A hydraulic track motor sits in a steel tube, 152 mm outside with a 4 mm wall, and must come out through the tube's open end. This part closes that end down to a mounting for the motor's flange. The motor body is 104 mm across its flats and 130 mm across its rounded corners. The flange is 18 mm thick, has a centring lip 146.3 mm inside and 4 mm deep, and is held by eight countersunk M8 × 30 screws. The joint passes 660 N m of peak torque and up to 11.9 kN of radial belt load. Sixty are used a year, in water and mud.

The opening copies the motor's section with 1.5 mm all round: 107 mm across flats and 133 mm across corners. A plain round hole of 133 mm would leave only 6.5 mm of ring everywhere, too little for M8 threads.

Beside the flats the ring is 19.5 mm wide. The eight threads sit there in pairs, 10 degrees to either side of each flat's middle, on a radius of 64 mm. Each has at least 5 mm of metal around it. At peak torque a screw sees 660 / (8 × 0.064) = 1.3 kN.

The outside is 146 mm, so the flange's lip centres on it. On the 152 mm tube this also leaves a 3 mm step for the weld. The lip has 0.15 mm of play a side and the countersunk heads have none, so once the joint's friction gives, the screws take the radial load before the lip does: 11.9 / 8 = 1.5 kN each, and with the torque's 1.3 kN at most 2.8 kN. An M8 screw of A4-70 shears at about 0.6 × 700 × 36.6 = 15 kN.

Thickness is 15 mm: the screws reach 12 mm past the flange. S355 plate is laser-cut, tapped and welded to the tube's end. A cut edge this thick does not hold the lip's fit, and the weld would pull a turned one out of round. So the outside is cut at 147 mm, which still leaves a 2.5 mm step for the weld, and after welding it is turned to 146 mm from the flange's face down to the weld.

The model, in build123d:

```python
"""Bell ring."""

import math
from build123d import *

TRAVEL_BODY = (104, 130)
BELL_RING = (146, 15)
BELL_PCR = 64


def polar(r, angle):
    return r * math.cos(math.radians(angle)), r * math.sin(math.radians(angle))


def circle_of(r, count, start=0):
    return [polar(r, start + 360 * k / count) for k in range(count)]


BELL_SCREWS = circle_of(BELL_PCR, 4, -10) + circle_of(BELL_PCR, 4, 10)
DOWN = (Align.CENTER, Align.CENTER, Align.MAX)


def holes(face, points, d, depth, sink=0):
    """Holes into a face (a plane, or the height of one that looks up), countersunk to sink."""
    plane = face if isinstance(face, Plane) else Plane.XY.offset(face)
    with Locations(*[plane.location * Pos(*p) for p in points]):
        Cylinder(d / 2, depth, align=DOWN, mode=Mode.SUBTRACT)
        if sink:
            Cone(d / 2, sink / 2, (sink - d) / 2, align=DOWN, mode=Mode.SUBTRACT)


def travel_section(play=0):
    """Across a travel motor: a square with rounded-off corners."""
    flats, corners = TRAVEL_BODY
    return Rectangle(flats + 2 * play, flats + 2 * play, mode=Mode.PRIVATE) & Circle(corners / 2 + play, mode=Mode.PRIVATE)


d, t = BELL_RING
with BuildPart() as part:
    with BuildSketch():
        Circle(d / 2)
        add(travel_section(1.5), mode=Mode.SUBTRACT)
    extrude(amount=t)
    holes(t, BELL_SCREWS, 8, t)  # M8

result = part.part
```
